Two small motors swing the mirrors of a laser marker. Each stands in a bore of the scanner block and needs a clamp on the block's face. The same clamp should serve both.

The motor's body is 21.98 mm across. It stands at least 21 out of the face before it widens to 28. From its axis, the block has M3 threads at x -12.5, y ±12.5. An O-ring, 22 x 1.5, lies round the motor in a seat 24.3 wide, open to the face, and the clamp must keep it in. For one of the motors the head's floor is only 20.5 from the axis, in y.

On assembly the motor is turned by hand to centre its mirror, then fixed; it mustn't slip or be dented. It weighs 90 g, and its torque peaks at 0.04 N m as it reverses. With two in each machine we need 4,000 a year.

The motor has to turn freely and then hold at any angle, so a split ring grips it all round. A set screw would dent the body and push it aside. Holding 0.04 N m at a radius of 11 takes only 0.04/0.011 = 3.6 N of friction.

The clamp is a 6061 plate, 36 x 34 x 8, milled with a 22 mm bore and a 1 mm slit. Both mounting holes lie on the side away from the slit. The two jaws are therefore free to close when the M3 pinch screw is tightened; screws in them would hold them open.

The plate is 8 thick because the pinch screw's head sits in a 6 mm counterbore in its edge, with 1 mm left on each face. It also reaches 2 mm further on the slit's side, since the counterbore would otherwise break out there.

The 22 mm bore covers the O-ring's wider seat and keeps the ring in. A 0.5 chamfer leads the motor in.

The model, in CadQuery:

```python
"""Galvo clamp."""

import cadquery as cq

LEAD_IN = 0.5
GALVO_D = 22
CLAMP_S, CLAMP_T, CLAMP_EAR, CLAMP_JAW, SLIT = 34, 8, 2, 13.5, 1
CLAMP_PITCH, PINCH_SCREW_X = 25, 14.5
PITCH = {3: 0.5}
CLEARANCE = {3: 3.4}
COUNTERBORE = {3: 6}
SIDES = (-1, 1)

SCREW_D = 3
PINCH_SCREW_L = 20
SPARE = 2  # in a blind hole, the pitches that the tap runs past the tip, and the drill past the tap


def thread_depth(d, length):
    """From the seat to the end of a blind thread."""
    return length + SPARE * PITCH[d]


top = cq.Workplane("XY", origin=(0, 0, CLAMP_T))
ear_side = cq.Workplane("ZX", origin=(PINCH_SCREW_X, CLAMP_S / 2, CLAMP_T / 2))
pinch_seat = cq.Workplane("ZX", origin=(PINCH_SCREW_X, CLAMP_JAW, CLAMP_T / 2))

clamp = (
    cq.Workplane("XY")
    .center(CLAMP_EAR / 2, 0)
    .rect(CLAMP_S + CLAMP_EAR, CLAMP_S)
    .extrude(CLAMP_T)
    .edges("|Z")
    .fillet(1)
)

# A chamfer at the upper mouth of a bore.
clamp = (
    clamp.copyWorkplane(top)
    .pushPoints([(0, 0)])
    .hole(GALVO_D)
    .faces(">Z")
    .edges("%CIRCLE")
    .edges(cq.selectors.RadiusNthSelector(-1))
    .chamfer(LEAD_IN)
)
clamp = clamp.cut(cq.Workplane("XY").box(CLAMP_S, SLIT, CLAMP_T, centered=(False, True, False)))

# Holes that the screws pass; only the pinch screw's has a counterbore.
clamp = (
    clamp.copyWorkplane(top)
    .pushPoints([(-CLAMP_PITCH / 2, side * CLAMP_PITCH / 2) for side in SIDES])
    .hole(CLEARANCE[SCREW_D])
    .copyWorkplane(ear_side)
    .pushPoints([(0, 0)])
    .cboreHole(CLEARANCE[SCREW_D], COUNTERBORE[SCREW_D], CLAMP_S / 2 - CLAMP_JAW, depth=CLAMP_S / 2)
)

# The pinch screw's thread: blind, with the tap drill's extra depth
pitch = PITCH[SCREW_D]
depth = thread_depth(SCREW_D, PINCH_SCREW_L)
clamp = (
    clamp.copyWorkplane(pinch_seat)
    .pushPoints([(0, 0)])
    .hole(SCREW_D, depth)
    .copyWorkplane(pinch_seat)
    .pushPoints([(0, 0)])
    .hole(SCREW_D - pitch, depth + SPARE * pitch)
)

result = clamp
```
